- Closes the foot of a small gas cylinder that fires a soil probe from a drone.
- Datum: the barrel's lower end face. The barrel is 33 mm outside and 30 inside, threaded M33 x 1 over its lowest 9 mm.
- A 20 mm rod slides through. It has its own guide and must not touch this part.
- That guide's flange, 29.8 mm across, stands level with the datum. At full stroke it presses down with 353 N.
- A nylon collar, 33 mm inside and 38 outside, has its lower face 9 mm above the datum. The recoil, 210 N upwards, must pass into it from this part.
- At rest, the probe's shoulder stops 5 mm below the datum.
- Near the waterline, often wet. 2 a year.

Two opposite loads meet here. The guide pushes the floor down, and the recoil pushes the rim up against the collar. A threaded cup of 6061, turned and anodised, does both.

The floor is 1.5 mm thick, which leaves 3.5 mm to the probe's shoulder. The guide presses about 3.7 mm inside the wall, so 353 N bends the floor with roughly 33 MPa.

The cup is 10.5 mm high, so its rim meets the collar exactly 9 mm above the barrel's end. At 36 mm outside, the chamfered rim bears on 118 mm², and 210 N gives the nylon 1.8 MPa.

The thread is 7 mm long, above a relief 2 mm wide that lets the barrel screw right down to the floor. The hole is 22 mm, 1 mm clear of the rod all round. Thread and hole are cut in one chucking, which keeps them concentric.

CAD program (FreeCAD, mm):

```python
"""End cap, open end up. z = 0 is the floor's underside, 1.5 below the datum."""

import FreeCAD as App
import Part
from FreeCAD import Vector

LEAD_IN = 0.4
RELIEF_W = 2
BARREL_D = 33
SLEEVE_OUT = 20
END_D = 36
END_H = 10.5
END_FLOOR = 1.5
END_PLAY = 2
RELIEF_D = 33.4

cap = Part.makeCylinder(END_D / 2, END_H)
cap = cap.makeChamfer(LEAD_IN, [e for e in cap.Edges if isinstance(e.Curve, Part.Circle)])

floor = Vector(0, 0, END_FLOOR)
cap = cap.cut(Part.makeCylinder(BARREL_D / 2, END_H, floor))
cap = cap.cut(Part.makeCylinder(RELIEF_D / 2, RELIEF_W, floor))
cap = cap.cut(Part.makeCylinder((SLEEVE_OUT + END_PLAY) / 2, END_H))

result = cap.removeSplitter()
Part.show(result)
```
